One end of a rolling battery cradle hangs on this shaft, which also turns it and shows its angle. All distances run outward from the cradle plate's outer face.
- Cradle plate: stainless, 8 mm thick, with a 16 mm centre hole and four M5 countersunk screws on a 42 mm circle, entering from inside.
- Ball bearing 6004 (20 × 42 × 12), from 11.1 to 23.1 mm. Only its inner ring may touch the shaft.
- Worm wheel: 18 mm bore with 0.5 mm chamfers, hub and teeth from 29.2 to 54.2 mm, cross hole of 5 mm at 35.7 mm.
- Angle sensor: its face is at 73.2 mm and reads a 6 × 3 mm magnet on the axis across 1.5 mm.
- Torque 7 N m in use, 26 N m at stall; about 105 N across the bearing.
- Damp air. Five a year.

Five jobs share one axis, so this is a single turned piece in stainless 316, which suits the damp and the stainless plate.

From the flange outward, each diameter steps down, so bearing and wheel slide on from the free end:

- a 16 mm pilot, 6 mm long, which centres the shaft in the plate
- a flange 56 mm across and 8 thick, tapped for the four M5 screws
- a 25 mm collar, which meets the bearing's inner ring and stays clear of the outer one
- the 20 mm seat, ground 0.01 over for grip and run on to 29.2 mm, where its end is the wheel's shoulder
- an 18 mm end for the wheel.

A 5 mm cross pin drives the wheel. At 26 N m each of its two sections carries 1.44 kN, or 74 MPa. The shaft ends at 71.7 mm, with a pocket for the magnet, and that leaves the sensor its 1.5 mm.

The wheel's shoulder is a step only 1 mm high, so the chamfer on the seat's end is 0.1 mm, which gives a ring of contact 0.4 mm wide and still leads the bearing on. With 0.5 mm, as on the shaft's other edges, it and the chamfer in the wheel's bore would leave only 0.005 mm.

CAD program (FreeCAD, mm):

```python
"""Drive trunnion."""

import math
import FreeCAD as App
import Part
from FreeCAD import Vector

POINT = 0.3  # length of a drill's point, in diameters
PIN_GRIP, BEARING_GRIP = 0.03, 0.01  # a pressed pin's hole is reamed under size, a bearing's seat ground over
DOWN = Vector(0, 0, -1)


def polar(r, degrees):
    return (r * math.cos(math.radians(degrees)), r * math.sin(math.radians(degrees)))


def circle_of(r, count, first=0):
    return [polar(r, first + 360 * k / count) for k in range(count)]


DISC_T = 10
FORE_BULKHEAD_X = 895
GUIDE_FROM = FORE_BULKHEAD_X + DISC_T
PITCH_RANGE = (-10, 140)
BUFFER_T = 10
BUSH_FLANGE = 6
CARRIAGE_T = 15
CARRIAGE_X = GUIDE_FROM + BUFFER_T + BUSH_FLANGE - PITCH_RANGE[0]
CELLS = 8
CELL = (39, 148, 105)
PAD_SQUEEZED = 4
SEPARATOR_T = 0.5
CELL_PITCH = CELL[0] + SEPARATOR_T
CRADLE_T = 8
TRUNNION_FLANGE = 8
TRUNNION_COLLAR = 3
TRUNNION_PILOT = 16
ROLL_BEARING = (20, 42, 12)
CRADLE_GAP = TRUNNION_FLANGE + TRUNNION_COLLAR
CRADLE_X = CARRIAGE_X + CARRIAGE_T + CRADLE_GAP
CRADLE_SPAN = CELLS * CELL_PITCH - SEPARATOR_T + 2 * PAD_SQUEEZED
CRADLE_TO = CRADLE_X + CRADLE_SPAN + 2 * CRADLE_T
CARRIAGE_SPAN = CRADLE_TO - CRADLE_X + 2 * CRADLE_GAP + 0.2
CARRIAGE_AFT_X = CARRIAGE_X + CARRIAGE_T + CARRIAGE_SPAN
CARRIAGE_TO = CARRIAGE_AFT_X + CARRIAGE_T
TRUNNION_PLACES = circle_of(21, 4, 45)
TRUNNION_SEAT = ROLL_BEARING[0] + BEARING_GRIP
WORM_OFF = 22
WORM_WHEEL_START, WORM_WHEEL_BORE, WHEEL_PIN_D, WHEEL_PIN_Z = -19, 18, 5, -12.5  # z = 0 is the worm's plane
WORM_X = CARRIAGE_TO + WORM_OFF
BRACKET_HEIGHT = 2 * WORM_OFF
SENSOR_PLATE_T, MAGNET, MAGNET_GAP = 3, (6, 3), 1.5  # magnetised across
DRIVE_TRUNNION_LENGTH = CARRIAGE_TO + BRACKET_HEIGHT + SENSOR_PLATE_T - MAGNET_GAP - CRADLE_TO
SHOULDER_Z, SHOULDER_CHAMFER = WORM_X + WORM_WHEEL_START - CRADLE_TO, 0.1  # so small that the wheel's chamfered bore finds 0.4 of flat

start, chamfer = -6, 0.5
pilot_r = (TRUNNION_PILOT - 0.03) / 2
flange_r = 56 / 2
collar_r = 25 / 2
seat_r = TRUNNION_SEAT / 2
shaft_r = (WORM_WHEEL_BORE - 0.02) / 2

# half section as (r, z)
half_section = [
    (0, start),
    (pilot_r - chamfer, start),
    (pilot_r, start + chamfer),
    (pilot_r, 0),
    (flange_r - chamfer, 0),
    (flange_r, chamfer),
    (flange_r, TRUNNION_FLANGE - chamfer),
    (flange_r - chamfer, TRUNNION_FLANGE),
    (collar_r, TRUNNION_FLANGE),
    (collar_r, CRADLE_GAP - chamfer),
    (collar_r - chamfer, CRADLE_GAP),
    (seat_r, CRADLE_GAP),
    (seat_r, SHOULDER_Z - SHOULDER_CHAMFER),
    (seat_r - SHOULDER_CHAMFER, SHOULDER_Z),
    (shaft_r, SHOULDER_Z),
    (shaft_r, DRIVE_TRUNNION_LENGTH - chamfer),
    (shaft_r - chamfer, DRIVE_TRUNNION_LENGTH),
    (0, DRIVE_TRUNNION_LENGTH),
    (0, start),
]
profile = Part.Face(Part.makePolygon([Vector(r, 0, z) for r, z in half_section]))
body = profile.revolve(Vector(0, 0, 0), Vector(0, 0, 1), 360)

# M5 threads through the flange
holes = [Part.makeCylinder(5 / 2, TRUNNION_FLANGE, Vector(x, y, TRUNNION_FLANGE), DOWN) for x, y in TRUNNION_PLACES]

# reamed cross hole for the wheel's pin
pin_at = Vector(WORM_WHEEL_BORE / 2, 0, WORM_X + WHEEL_PIN_Z - CRADLE_TO)
holes.append(Part.makeCylinder((WHEEL_PIN_D - PIN_GRIP) / 2, WORM_WHEEL_BORE, pin_at, Vector(-1, 0, 0)))

# magnet's pocket, with the drill's point below it
magnet_d = MAGNET[0] + 0.1
holes.append(Part.makeCylinder(magnet_d / 2, MAGNET[1], Vector(0, 0, DRIVE_TRUNNION_LENGTH), DOWN))
holes.append(Part.makeCone(magnet_d / 2, 0, POINT * magnet_d, Vector(0, 0, DRIVE_TRUNNION_LENGTH - MAGNET[1]), DOWN))

for hole in holes:
    body = body.cut(hole)

result = body
Part.show(result)
```
